We need a housing that holds a radar antenna facing a channel wall, on the outside of an inspection robot. From the middle of its mounting plane, four 32 mm square pads stand behind it at (±110, ±110), each joined by an M5 stud on a pillar that rises 34 mm inside the housing and carries a 3 mm plastic cover. The radar, 190 mm square, 26 mm thick and 0.65 kg, takes M4 screws at 80 mm above, below and to each side, and its lead leaves through an M12 panel socket 113 mm below the middle; up to 2 kg more may hang on the front, in spray and silt. Build five a year.

A shallow tray does it: a flat back for the pads and radar, with edges that shield the cover. I laser-cut it from 2 mm 5052, fold four lips and powder coat it.

The back is 260 mm square. Inside the folds it stays flat out to 126 mm from the middle, which is exactly where the pads end, so each pad is clamped on flat metal. The lips are 40 mm deep overall. The cover ends 39 mm from the back's outer face, so they stand 1 mm past it and guard its edge.

The pads' holes are 5.5 mm and the radar's 4.5 mm. The socket's hole is 12.3 mm and lies 18 mm below the radar's edge, which leaves room for its nut. The lips' corners meet at their inner edges and stay unwelded.

The model, in CadQuery:

```python
"""Panel pan, drawn lying on its front: z = 0 is the mounting plane, -z faces the channel wall and +y is up on the robot."""

import math
import cadquery as cq

THIN = 2
WALL = 3
BEND_RADIUS = {THIN: 2, WALL: 4}
CLEAR = {2: 2.2, 2.5: 2.9, 3: 3.4, 4: 4.5, 5: 5.5, 6: 6.6, 8: 9, 10: 11}
PLAY = 0.2
GLAND_HOLE = 12.3
STRUT_TIP = 110
PANEL = 260
PANEL_T = 40
PANEL_PORT = -113
RADAR_PCD = 160


def ring_of(pcd, count, start=0):
    """Evenly spaced points on a bolt circle."""
    turns = [math.radians(start + 360 * k / count) for k in range(count)]
    return [(pcd / 2 * math.cos(a), pcd / 2 * math.sin(a)) for a in turns]


def corners_of(width, height):
    return [(x * width / 2, y * height / 2) for x in (-1, 1) for y in (-1, 1)]


RADAR_HOLES = ring_of(RADAR_PCD, 4)
STRUT_TIPS = corners_of(2 * STRUT_TIP, 2 * STRUT_TIP)


def folded_pan(width, length, depths):
    """A sheet with its top at z = 0 and its right, rear, left and front edges folded down; the corners close on their inner edges."""
    pan = cq.Workplane("XY").box(width - 4 * THIN, length - 4 * THIN, THIN).translate((0, 0, -THIN / 2))
    bend = BEND_RADIUS[THIN] + THIN
    for k, depth in enumerate(depths):
        reach, span = (length / 2, width / 2) if k % 2 else (width / 2, length / 2)
        strip = (
            cq.Workplane("XZ")
            .moveTo(reach - 3 * THIN, 0)
            .lineTo(reach - bend, 0)
            .tangentArcPoint((reach, -bend), relative=False)
            .lineTo(reach, -depth)
            .lineTo(reach - THIN, -depth)
            .lineTo(reach - THIN, -bend)
            .tangentArcPoint((reach - bend, -THIN), relative=False)
            .lineTo(reach - 3 * THIN, -THIN)
            .close()
            .extrude(span - 2 * THIN, both=True)
        )
        flap = (
            cq.Workplane("XZ")
            .center(reach - THIN / 2, -(depth + 2 * THIN) / 2)
            .rect(THIN, depth - 2 * THIN)
            .extrude(span - THIN - PLAY, both=True)
        )
        pan = pan.union(strip.union(flap).rotate((0, 0, 0), (0, 0, 1), 90 * k))
    return pan


def holes(points, d):
    """Circles of one size, to be cut through a piece."""
    return cq.Workplane("XY").pushPoints(points).circle(d / 2)


pan = folded_pan(PANEL, PANEL, [PANEL_T] * 4)
for points, d in ((STRUT_TIPS, CLEAR[5]), (RADAR_HOLES, CLEAR[4]), ([(0, PANEL_PORT)], GLAND_HOLE)):
    pan = pan.cut(holes(points, d).extrude(-THIN))

result = pan
```
